- Carries board, fan, latch and front panel of a plug-in mains supply, body 73.5 × 185 × 40 mm.
- Datum: rear left lower corner; x right, y forward, z up.
- Board underside z 8, on M3 posts at (8.5, 6.5), (65, 6.5), (8.5, 149.5), (65, 149.5), (45.5, 83). Earth stud M4 at (15, 174).
- Latch inside the left wall: 2 mm rivets at y 126, z 18 and y 156.2, z 22; catches pass out at y 170.4–180.4, z 13.9–26.1.
- Panel rivets, 2 mm: left y 180.2, z 32; right y 178.3, z 20; floor (25.5, 179). They bring 100 N forward.
- Fan: x 31.2–71.2, y 156–184, z 0–40, corners R3.
- A 1 mm cover (top, right, rear) slides 3.8 forward to engage its left hooks (y 10.5, 59.7, 133) and right claws (y 14.7, 94.7); M2.5 screws at top (4.6, 180.3) and right (y 152.4, z 21).
- 20,000 a year.

The base must hold everything and still leave the top and right open for a loaded board. So it is an L: floor and left wall, with a short cheek at the front right for the panel's rivet.

Galvanised steel DX51D, 1 mm, comes off a progressive die at 20,000 a year and needs no finish afterwards. Bends have 0.8 inside radius.

A ledge 4 wide along the left wall takes the cover's hooks. Three notches, 7.5 long, let them in before the 3.8 slide. On the right, slots in the floor take the claws, and lips 4.5 high carry toes that keep the claws from lifting.

The fan is as tall as the body, so the floor is cut away under it. The cut ends at x = 70.7, beside the fan's round corner, which leaves the cheek's bend a leg.

Two tapped collars, M2.5 and 2 mm deep, take the cover's screws. The panel's pull is small for three rivets: 100 N on one alone bears on the 1 mm sheet at about 50 MPa.

CAD program (FreeCAD, mm):

```python
"""Base."""

import math

import FreeCAD as App
import Part
from FreeCAD import Vector

W, L, H = 73.5, 185, 40
T, R = 1, 0.8  # sheet, inside radius of its bends
BEND = T + R
MID = H / 2
GAP, RELIEF, CORNER = 0.2, 1, 0.5  # seams, bend reliefs, corners of the blanks
SLIDE = 3.8  # the cover's travel onto its hooks
LEDGE_W, LEDGE_PAD = 4, 8.2  # the left wall's ledge under the cover, and at its screw
LEDGE_BREAK = (142.6, 161.3)
NOTCH_Y, NOTCH_L, NOTCH_Z = (6.3, 55.5, 128.8), 7.5, 36
HOOK_TOE = 3.5
CLAW_Y, CLAW_L = (14.7, 94.7), 5.4  # the right wall's claws in the floor
CLAW_REACH, CLAW_TOE = (4, 7.5), 2.5  # the front claw has a toe; the rear one keeps clear of a standoff
LIP_H = 4.5
CHEEK = [(147.5, 0), (147.5, 13.4), (157.3, 13.4), (157.3, 18.6), (170.4, 28.5), (L, 28.5)]  # seam in the right wall
JOGGLE_RUN, LUG_TOP = 1.6, 25  # the cheek's lug behind the cover
TOP_SCREW, SIDE_SCREW = (4.6, 180.3), (152.4, 21)
CASE_THREAD = 2.5
COLLAR_H = 1
RIVET_HOLE = 2.1
RIVET_HEAD = 3.3
LEFT_RIVET = (180.2, 32)
RIGHT_RIVET = (178.3, MID)
FLOOR_RIVET = (25.5, 179)
GRILLE_Z = 14.2
PANEL_Y = L - T
FAN_X = 51.2
FAN_S = 40
FAN_L = 28
FAN_BACK = PANEL_Y - FAN_L
LEAF_T = 1.2
LEAF_W = 12.2
LEAF_RIVET, LEAF_GUIDE = (126, MID - 2), (156.2, MID + 2)
CATCH_Y = (170.4, 180.4)
CATCH_SLOT = 2 * LEAF_T + 2 * GAP
POST_IN = 8.5
POST_D = 4.2
POSTS = [(x, y) for y in (6.5, 149.5) for x in (POST_IN, W - POST_IN)] + [(45.5, 83)]  # the middle one
EARTH_STUD = (15, 174)
STUD_D = 4

X_AXIS, Z_AXIS = Vector(1, 0, 0), Vector(0, 0, 1)


def block(x0, x1, y0, y1, z0, z1):
    """A box between its faces."""
    return Part.makeBox(x1 - x0, y1 - y0, z1 - z0, Vector(x0, y0, z0))


def rounded(box, axis, radius):
    """A box with its edges along an axis rounded."""
    edges = [e for e in box.Edges if abs(e.tangentAt(e.FirstParameter).dot(axis)) > 0.99]
    return box.makeFillet(radius, edges)


def folded(y, line, width, t=T, r=R):
    """A strip of sheet along its middle line in x and z, bent at each corner; it runs forward from y."""
    points = [Vector(px, y, pz) for px, pz in line]
    normals = [(b - a).normalize().cross(Vector(0, -t / 2, 0)) for a, b in zip(points, points[1:])]
    bends = list(zip(normals, normals[1:]))
    mitres = [normals[0], *[(m + n) * (1 / (1 + 4 * m.dot(n) / t**2)) for m, n in bends], normals[-1]]
    outline = [p + m for p, m in zip(points, mitres)] + [p - m for p, m in zip(points, mitres)][::-1]
    strip = Part.Face(Part.makePolygon(outline + outline[:1])).extrude(Vector(0, width, 0))
    for point, mitre, (m, n) in zip(points[1:], mitres[1:], bends):
        outward = mitre * math.copysign(1, n.cross(m).y)
        for corner, radius in ((point + outward, r + t), (point - outward, r)):
            middle = corner + Vector(0, width / 2, 0)
            nearest = min(strip.Edges, key=lambda e: (e.CenterOfMass - middle).Length)
            strip = strip.makeFillet(radius, [nearest])
    return strip


FAN_ROOM = (FAN_X - FAN_S / 2 - GAP, W - BEND - T, FAN_BACK - 2 * GAP, L + 2)  # it leaves the bends a leg, beside the fan's round corners
CLAW_ROOMS = [(y - SLIDE - GAP, y + CLAW_L + GAP) for y in CLAW_Y]
LIP_X, TOE_X = W - T - 0.05, W - CLAW_REACH[1]
LIPS = [(CLAW_ROOMS[0][1] + CORNER, CLAW_ROOMS[1][0] - RELIEF), (CLAW_ROOMS[1][1] + CORNER, CHEEK[0][0] - 2)]
LUG_Y = (CHEEK[1][0] + GAP, CHEEK[2][0] - 1)

# floor, left wall and ledge
base = folded(0, [(W - T - GAP, T / 2), (T / 2, T / 2), (T / 2, H - 1.5 * T), (LEDGE_PAD, H - 1.5 * T)], L)
base = base.cut(rounded(block(LEDGE_W, W, -1, TOP_SCREW[1] - 4.5, H - BEND - T, H), Z_AXIS, CORNER))
base = base.cut(block(0, LEDGE_PAD, -1, T + GAP, GRILLE_Z, H))
for y0, y1 in ((-1, BEND + GAP), LEDGE_BREAK, (PANEL_Y - GAP, L + 1)):
    base = base.cut(block(0, LEDGE_PAD, y0, y1, H - T - BEND, H))
for y in NOTCH_Y:
    base = base.cut(rounded(block(0, LEDGE_PAD, y, y + NOTCH_L, NOTCH_Z, H + 1), X_AXIS, CORNER))

# slots for the cover's claws; lips inside its wall, whose toes hold the claws down
for y0, y1 in LIPS:
    base = base.cut(block(LIP_X - BEND - CORNER, W, y0 - RELIEF, y1 + RELIEF, 0, T))
base = base.cut(block(W - BEND - CORNER, W, LIPS[1][1], L, 0, T))
for (y0, y1), reach in zip(CLAW_ROOMS, CLAW_REACH):
    base = base.cut(rounded(block(W - reach - GAP, W, y0, y1, 0, T), Z_AXIS, CORNER))
toe_room = block(TOE_X - GAP, TOE_X + CLAW_TOE + 0.1, CLAW_ROOMS[1][0], CLAW_ROOMS[1][1] + HOOK_TOE, 0, T)
base = base.cut(rounded(toe_room, Z_AXIS, CORNER))
for (y0, y1), claw in zip(LIPS, CLAW_Y):
    base = base.fuse(folded(y0, [(LIP_X - 3, T / 2), (LIP_X - T / 2, T / 2), (LIP_X - T / 2, LIP_H)], y1 - y0))
    base = base.fuse(block(LIP_X - T, LIP_X, claw + CLAW_L - SLIDE + 2 * GAP, y0, BEND + 0.1, LIP_H))

# right cheek, and its joggled lug
base = base.fuse(folded(LUG_Y[0], [(W - 3, T / 2), (W - T / 2, T / 2), (W - T / 2, 3)], L - LUG_Y[0]))
joggle_z = CHEEK[1][1] - JOGGLE_RUN - CORNER
outline = [
    (LUG_Y[0], 3),
    (L, 3),
    *[(y, z - GAP) for y, z in CHEEK[:2:-1]],
    (CHEEK[2][0], joggle_z - 1.5),
    (LUG_Y[0], joggle_z - 1.5),
    (LUG_Y[0], 3),
]
cheek = Part.Face(Part.makePolygon([Vector(W - T, y, z) for y, z in outline])).extrude(Vector(T, 0, 0))
lug = folded(
    LUG_Y[0],
    [(W - T / 2, 3), (W - T / 2, joggle_z), (W - 1.5 * T, joggle_z + JOGGLE_RUN), (W - 1.5 * T, LUG_TOP)],
    LUG_Y[1] - LUG_Y[0],
)
base = base.fuse(cheek).fuse(lug)

# cut-out for the fan, holes for the standoffs and the earth stud
base = base.cut(rounded(block(*FAN_ROOM, 0, T), Z_AXIS, CORNER))
for x, y in POSTS:
    base = base.cut(Part.makeCylinder(POST_D / 2, T, Vector(x, y, 0)))
base = base.cut(Part.makeCylinder(STUD_D / 2, T, Vector(*EARTH_STUD, 0)))

# slots for the catches
for side in (-1, 1):
    edge = MID + side * (LEAF_W / 2 + 0.3)
    z0, z1 = sorted((edge, edge - side * CATCH_SLOT))
    base = base.cut(rounded(block(0, T, CATCH_Y[0] - GAP, CATCH_Y[1] + GAP, z0, z1), X_AXIS, 0.3))

# countersunk rivet holes in the left wall, the right cheek and the floor
for point, inward in (
    *[(Vector(0, y, z), X_AXIS) for y, z in (LEFT_RIVET, LEAF_RIVET, LEAF_GUIDE)],
    (Vector(W, *RIGHT_RIVET), Vector(-1, 0, 0)),
    (Vector(*FLOOR_RIVET, 0), Z_AXIS),
):
    base = base.cut(Part.makeCylinder(RIVET_HOLE / 2, T, point, inward))
    base = base.cut(Part.makeCone(RIVET_HEAD / 2, RIVET_HOLE / 2, (RIVET_HEAD - RIVET_HOLE) / 2, point, inward))

# extruded and tapped collars
for origin, inward in (
    (Vector(*TOP_SCREW, H - T), Vector(0, 0, -1)),
    (Vector(W - T, *SIDE_SCREW), Vector(-1, 0, 0)),
):
    collar = Part.makeCylinder((CASE_THREAD + T) / 2, T + COLLAR_H, origin, inward)
    bore = Part.makeCylinder(CASE_THREAD / 2, T + COLLAR_H, origin, inward)
    base = base.fuse(collar).cut(bore)

result = base.removeSplitter()
Part.show(result)
```
